- Collects one fraction of a purified compound, dissolved in water, ethanol, methanol, heptane or ethyl acetate. The chemist looks at the contents, pours them out and uses the vessel again.
- Outside size: 16 mm diameter, 100 mm long, as the laboratories' other equipment expects.
- Rack, measured up from its floor: an 8 mm hole in the floor itself, which has to centre the vessel; 17 mm guide holes at 20 and 54 mm.
- A steel nozzle of 3.2 mm passes about 7 mm above the mouth and drops liquid into the middle.
- Up to 105 stand in a tray that is pulled out by hand with less than 25 N, so weight counts.
- Room temperature, 15 to 32 °C.
- Seven go with each instrument, 5,600 a year.

Borosilicate glass gives nothing to the sample, resists all five solvents, and lets the chemist see what is inside. The tube is made from drawn glass tubing on a glass lathe, which closes one end, and is then annealed to take out the stress.

The closed end is a half sphere of 8 mm radius. It settles 1.1 mm into the 8 mm hole of the rack's floor and centres itself; a flat end would slide about on it. The upper end is a plain, straight mouth. Cut glass left with square edges chips and can cut the chemist's fingers, so both edges of the mouth are rounded to about 0.4 mm radius, by melting them in a flame before the tube is annealed. In the 17 mm guide holes the tube has 0.5 mm all round.

The wall is 1 mm. That leaves a 14 mm bore and about 14.9 mL to the brim, and the empty tube weighs 4.7 cm³ x 2.23 = 10.5 g. Filled with water it comes to about 25 g, so 105 of them add some 26 N to the tray.

The part in FreeCAD (millimetres):

```python
"""Test tube. Z runs up from the tip of the closed end, which sits 1.1 mm below the top of the rack's floor."""

import FreeCAD as App
import Part
from FreeCAD import Vector

TEST_TUBE_D = 16
TEST_TUBE_L = 100
TEST_TUBE_WALL = 1
TEST_TUBE_RIM_R = 0.4  # both edges of the mouth, melted round in a flame


def round_bottomed(r):
    """Solid rod of radius r with a hemispherical tip, up to the tube's rim."""
    centre = Vector(0, 0, TEST_TUBE_D / 2)
    tip = Part.makeSphere(r, centre, Vector(0, 0, 1), -90, 0, 360)
    body = Part.makeCylinder(r, TEST_TUBE_L - TEST_TUBE_D / 2, centre)
    return body.fuse(tip).removeSplitter()


outer = round_bottomed(TEST_TUBE_D / 2)
inner = round_bottomed(TEST_TUBE_D / 2 - TEST_TUBE_WALL)

tube = outer.cut(inner)
rim = [edge for edge in tube.Edges if edge.BoundBox.ZMin > TEST_TUBE_L - 0.1]

result = tube.makeFillet(TEST_TUBE_RIM_R, rim)
Part.show(result)
```
